The worm of a rotary table runs in a pair of angular contact bearings inside a steel sleeve. A cap must close the sleeve's outer end and hold the bearings in.

Depths are from the sleeve's end face.

- Sleeve: M50 x 1.5 thread to 12 mm deep, a 50.5 mm relief to 15 mm, then a 47 mm bore.
- The bearings' outer rings end at 23 mm. Press on these only, outside 39 mm diameter.
- The turning shaft ends at 15 mm; its lock nut is 32 mm in diameter and reaches out to 17 mm.
- Worm thrust: 2.2 kN, in either direction.
- Gear oil inside, flood coolant outside.
- A fitter must be able to remove it from outside with a hand tool. 300 are needed a year.

One turned piece can locate the bearings, seal the sleeve and close it, so I make the cap a threaded plug with a hollow nose. It is C45, blackened.

The M50 x 1.5 thread is 11 mm long and ends level with the sleeve. The nose, 46.9 mm outside, reaches 23 mm down to the outer rings. Its 39 mm bore clears the lock nut by 3.5 mm all round, and is deep enough to leave 3 mm beyond the shaft's end.

A 2 mm O-ring sits in a groove on the nose, where the sleeve's bore is smooth. The thread's bore is wider, so the ring passes it unharmed. The wall is thinnest under that groove, 2.4 mm, where 2.2 kN gives about 7 MPa.

The end is 12 mm thick. Two blind holes, 5 mm wide and deep, take a pin spanner without opening a way for coolant. Low-strength thread lock on the M50 thread keeps the cap from working loose as the thrust reverses, and the spanner can still undo it.

CAD program (CadQuery, mm):

```python
"""Worm cap. z runs outward along the worm; the sleeve's end face is at z = 157, so a depth in the brief is 157 - z."""

import cadquery as cq

SLIDE = 0.1
EDGE = 0.5
GROOVE = {2: (2.7, 1.55), 3.5: (4.7, 2.9)}  # O-ring cord: groove width and depth
WORM_ENDS = (-155.5, 142)
THRUST, THRUST_AT = (20, 47, 14), 106  # a matched pair of 7204, back to back
THRUST_END = THRUST_AT + 2 * THRUST[2]
SLEEVE_END = 157
WORM_CAP_M, WORM_CAP_THREAD, WORM_CAP_SEAL, PIN_D = 50, 146, 136.5, 5

CAP_PINS = [(15, 0), (-15, 0)]

spigot_r = (THRUST[1] - SLIDE) / 2
head_r = WORM_CAP_M / 2
bore_r = (THRUST[1] - 8) / 2
bore_end = WORM_ENDS[1] + 3

# The half section, its outer edges broken
cap = (
    cq.Workplane("XZ")
    .polyline([
        (spigot_r - EDGE, THRUST_END),
        (spigot_r, THRUST_END + EDGE),
        (spigot_r, WORM_CAP_THREAD),
        (head_r - EDGE, WORM_CAP_THREAD),
        (head_r, WORM_CAP_THREAD + EDGE),
        (head_r, SLEEVE_END - EDGE),
        (head_r - EDGE, SLEEVE_END),
        (0, SLEEVE_END),
        (0, bore_end),
        (bore_r, bore_end),
        (bore_r, THRUST_END + EDGE),
        (bore_r + EDGE, THRUST_END),
    ])
    .close()
    .revolve(360, (0, 0, 0), (0, 1, 0))
)

# Groove for the O-ring that seals in the bearing bore
groove_width, groove_depth = GROOVE[2]
groove_d = round(THRUST[1] - 2 * groove_depth, 1)
groove = (
    cq.Workplane("XY", origin=(0, 0, WORM_CAP_SEAL))
    .circle(groove_d / 2 + 4)
    .circle(groove_d / 2)
    .extrude(groove_width)
)
cap = cap.cut(groove)

result = (
    cap.faces(">Z")
    .workplane(origin=(0, 0, SLEEVE_END))
    .pushPoints(CAP_PINS)
    .hole(PIN_D, PIN_D)
)
```
